Held objects must not slide on a robotic hand's metal palm. This piece gives the palm its grip.

- It is bonded into a flat recess 0.8 mm deep. Datum: wrist axis x = 0, z up from the stand's base. The recess's corners (x, z) are (−36.6, 154.2), (−35, 104.5), (−1.2, 104.5), (−1.2, 92), (3.5, 86.4), (19.5, 86.4), (34.8, 118), (34.8, 146), (19.2, 148), (15.6, 153.8), (0.8, 154.4), (−2.8, 159.1), (−19, 158.3), (−21.8, 156.5), all rounded.
- Fingers close downward over it and press objects on it with up to 40 N. Objects tend to slip along z.
- The fingers need the space in front: stand at most 2 mm out of the palm's face.
- Indoors, with dust and greasy hands.
- 150 a year, without costly tooling.

The pad needs friction, some give and resistance to skin grease, so it is NBR. Its back is flat, so one simple flat mould presses it.

The mat is 1.4 mm thick and drawn 0.3 mm smaller than the recess all round, to let it drop in without buckling. Moulded rubber some 72 mm long varies by about ±0.5 mm, so with only 0.1 mm of play a pad could come out 0.3 mm longer than the recess. With 0.3 mm, the longest pad still has 0.1 mm to spare. The mat stands 0.6 mm above the metal, so an object meets rubber first.

Eighteen ribs run across the palm, square to the way objects slip. Each is 2.1 mm wide and 0.9 mm high at 3.7 mm pitch. The 1.6 mm grooves between them give dust somewhere to go. The rib tops stand 1.5 mm out of the face, inside the 2 mm allowed.

The ribs are bowed on large arcs about one centre, and stop 1.6 mm short of the mat's edge. That leaves a plain border to press down while the adhesive sets. Where the border runs along a rib, though, it would pare the rib down to a fin: the fourteenth from the top to at most 0.55 mm over some 19 mm, and the first to 0.4 mm at its −x end. Fins that thin tear off, so these two ribs end early, where at least 1 mm of their width is left.

The model, in build123d:

```python
"""Palm pad."""

import math
from build123d import *

FACE_Y = -22.2
PAD_OUTLINE = [(-36.6, 154.2, 2), (-35, 104.5, 2), (-1.2, 104.5, 9), (-1.2, 92, 4), (3.5, 86.4, 3), (19.5, 86.4, 7), (34.8, 118, 45), (34.8, 146, 2),
               (19.2, 148, 5), (15.6, 153.8, 2), (0.8, 154.4, 5), (-2.8, 159.1, 2), (-19, 158.3, 3), (-21.8, 156.5, 5)]
PAD_SEAT, PAD_T, PAD_PLAY = 0.8, 1.4, 0.3
RIB_COUNT, RIB_PITCH, RIB_W, RIB_H, RIB_TOP, RIB_BOW, RIB_X, RIB_MARGIN = 18, 3.7, 2.1, 0.9, 154, 330, -12, 1.6
RIB_CUTS = [(-40, -28, 151.5, 157), (-1, 20, 151.5, 157), (-40, -6.5, 104, 107.4)]  # x from, to, z from, to: here the border would leave thin fins of the first and fourteenth rib
Y = Vector(0, 1, 0)


def belt(circles):
    """A face whose outline runs anticlockwise round circles (x, y, radius), like a belt; a negative radius is a hollow."""
    runs = []
    for (x0, y0, r0), (x1, y1, r1) in zip(circles, circles[1:] + circles[:1]):
        way = math.atan2(y1 - y0, x1 - x0) + math.asin((r0 - r1) / math.hypot(x1 - x0, y1 - y0))
        out = Vector(math.sin(way), -math.cos(way))
        runs.append((Vector(x0, y0) + out * r0, Vector(x1, y1) + out * r1))
    edges = []
    for (a, b), (c, _) in zip(runs, runs[1:] + runs[:1]):
        edges.append(Edge.make_line(a, b))
        if (c - b).length > 1e-6:
            edges.append(Edge.make_tangent_arc(b, b - a, c))
    return Face(Wire(edges))


def rounded(corners):
    """A face from anticlockwise corners (x, y, radius)."""
    circles = []
    for a, (x, y, r), b in zip(corners[-1:] + corners, corners, corners[1:] + corners[:1]):
        back, on = (Vector(*a[:2]) - Vector(x, y)).normalized(), (Vector(*b[:2]) - Vector(x, y)).normalized()
        centre = Vector(x, y) + (back + on).normalized() * (r / math.sin(math.radians(back.get_angle(on)) / 2))
        circles.append((centre.X, centre.Y, math.copysign(r, on.cross(back).Z)))
    return belt(circles)


def through(face, y0, y1, mode=Mode.ADD):
    """A front view (x, z), drawn out from y0 to y1."""
    extrude(Plane.XZ.offset(-y0) * face, y1 - y0, dir=Y, mode=mode)


top = FACE_Y + PAD_SEAT - PAD_T
with BuildSketch() as mat:
    add(rounded(PAD_OUTLINE))
    offset(amount=-PAD_PLAY)
with BuildSketch() as ribs:
    with Locations((RIB_X, RIB_TOP - RIB_BOW)):
        for k in range(RIB_COUNT):
            Circle(RIB_BOW - k * RIB_PITCH + RIB_W / 2)
            Circle(RIB_BOW - k * RIB_PITCH - RIB_W / 2, mode=Mode.SUBTRACT)
    offset(mat.sketch, -RIB_MARGIN, mode=Mode.INTERSECT)
    for x0, x1, z0, z1 in RIB_CUTS:
        with Locations(((x0 + x1) / 2, (z0 + z1) / 2)):
            Rectangle(x1 - x0, z1 - z0, mode=Mode.SUBTRACT)
with BuildPart() as pad:
    through(mat.sketch, top, top + PAD_T)
    through(ribs.sketch, top - RIB_H, top)

result = pad.part
```
